This plate sits between an upside-down drone motor and the channel that holds it in the arm, and closes the motor housing from below. Origin on the motor axis, x along the arm.

Above: a channel 37.6 wide with screw holes at x ±25. Below: a motor 96 across, four M5 on a 50 circle on the axes, shaft clearance 14, and four 18 mm air holes at radius 36, on the diagonals. Arm tubes butt against the plate at x ±53; the eight tip motors have a tube at x −53 only, and their housing is closed on the other side. The housing's bore is 117.6; its two 2.9 mm screws come up at y ±53. Three 5 mm phase leads drop at x −10, 0, 10, y 35.5.

Cooling air must enter beyond a baffle at y −39.5 and leave only through the motor. Thrust is 240 N upward, torque 8.6 N m at peak. Weight counts: there are sixteen per craft, 96 a year.

Thrust presses the motor up against the channel, so the plate is mostly clamped. Only the two motor screws at x ±25 also hold the channel, so torque puts 8.6 / (2 × 0.025) = 172 N on each. 2 mm of 6061-T6 is enough, and a flat laser-cut blank suits 96 a year.

The outline is a 115.4 mm circle, 1.1 mm clear of the housing's bore. The eight inboard plates are cut to flats 106 mm apart so that the arm tubes butt against them. The eight tip plates have the flat at x −53 only: at x +53, with no tube against it, a flat would open up to 5.8 mm and about 200 mm² on the motor's side of the baffle. The program ends with the tip plate; False in place of True builds the inboard one. Two motor screws pass through channel and plate; the other two, outside the channel, hold the plate alone.

Four 18 mm holes line up with the motor's own. The air comes in through two open notches in the edge, 7 to about 40 mm either side of centre. They end at y −41.5, so they stay on the inlet side of the baffle. The 14 mm tongue between them keeps metal round one housing screw. A 30 × 11 mm slot passes the three phase leads side by side.

On the motor's side of the baffle the 1.1 mm gap alone would leave about 200 mm² open, and 250 mm² at a tip. The notches themselves have only about 550 mm² free beside the motor, so much of the air would skip the speed controller's fins. The housing's designer is therefore asked to line the bore on that side, at all sixteen, with a soft self-adhesive foam strip 2 mm thick and 6 mm wide, from the level of the plate's top face down. The plate's edge squeezes it to 1.1 mm and closes the gap. Until the strip is in, the plate doesn't keep the air to its way.

The part in FreeCAD (millimetres):

```python
"""Motor plate."""

import math

import FreeCAD as App
import Part
from FreeCAD import Vector

TUBE_STOP = 53  # the tubes butt against the motor plate here
PLATE_D, PLATE_T, SHAFT_HOLE = 115.4, 2, 14
PHASE_AT, PHASE_SLOT = 38, (30, 11)  # the phase leads pass the plate here
VENT_AT, VENT_D = 36, 18  # the bell draws air down through plate and motor
INLET = (40, 24, 3)
INLET_AT = (27, -53.5)
HOUSING_SCREW_AT = 53
MOTOR_PCD = 50
CLEAR = {3: 3.4, 4: 4.5, 5: 5.5, 6: 6.6, 8: 9}
SIDES = (1, -1)
CUT_Z, CUT_H = -2 * PLATE_T, 3 * PLATE_T  # cutters stand proud of both faces


def make_motor_plate(tip):
    """Flat where a tube butts against it; the tip's outer edge stays round, to keep the air out."""
    # The cylinder's seam lies on the side that the flat takes off.
    disc = Part.makeCylinder(PLATE_D / 2, PLATE_T, Vector(0, 0, -PLATE_T))
    disc.rotate(Vector(0, 0, 0), Vector(0, 0, 1), 180)
    width = PLATE_D if tip else 2 * TUBE_STOP
    plate = disc.common(
        Part.makeBox(width, PLATE_D + 2, CUT_H, Vector(-TUBE_STOP, -PLATE_D / 2 - 1, CUT_Z))
    )

    cutters = [hole(0, 0, SHAFT_HOLE)]
    cutters += [hole(x, y, CLEAR[5]) for x, y in polar(MOTOR_PCD / 2, 0)]
    cutters.append(slot(0, PHASE_AT, *PHASE_SLOT))
    cutters += [hole(x, y, VENT_D) for x, y in polar(VENT_AT, 45)]
    cutters += [rounded_box(x, y, *INLET) for x, y in pairs(*INLET_AT)]
    cutters += [hole(0, side * HOUSING_SCREW_AT, CLEAR[3]) for side in SIDES]
    for cutter in cutters:
        plate = plate.cut(cutter)
    return plate.removeSplitter()


def hole(x, y, diameter):
    return Part.makeCylinder(diameter / 2, CUT_H, Vector(x, y, CUT_Z))


def slot(x, y, length, width):
    r = width / 2
    c = length / 2 - r
    a, b = Vector(x - c, y - r, CUT_Z), Vector(x + c, y - r, CUT_Z)
    d, e = Vector(x + c, y + r, CUT_Z), Vector(x - c, y + r, CUT_Z)
    wire = Part.Wire([
        Part.LineSegment(a, b).toShape(),
        Part.Arc(b, Vector(x + length / 2, y, CUT_Z), d).toShape(),
        Part.LineSegment(d, e).toShape(),
        Part.Arc(e, Vector(x - length / 2, y, CUT_Z), a).toShape(),
    ])
    return Part.Face(wire).extrude(Vector(0, 0, CUT_H))


def rounded_box(x, y, length, width, radius):
    box = Part.makeBox(length, width, CUT_H, Vector(x - length / 2, y - width / 2, CUT_Z))
    upright = [e for e in box.Edges if e.BoundBox.ZLength > CUT_H / 2]
    return box.makeFillet(radius, upright)


def polar(radius, start):
    angles = [math.radians(start + 90 * i) for i in range(4)]
    return [(radius * math.cos(a), radius * math.sin(a)) for a in angles]


def pairs(x, y):
    return [(side * x, y) for side in SIDES]


# The tip plate; False builds the inboard one.
result = make_motor_plate(True)
Part.show(result)
```
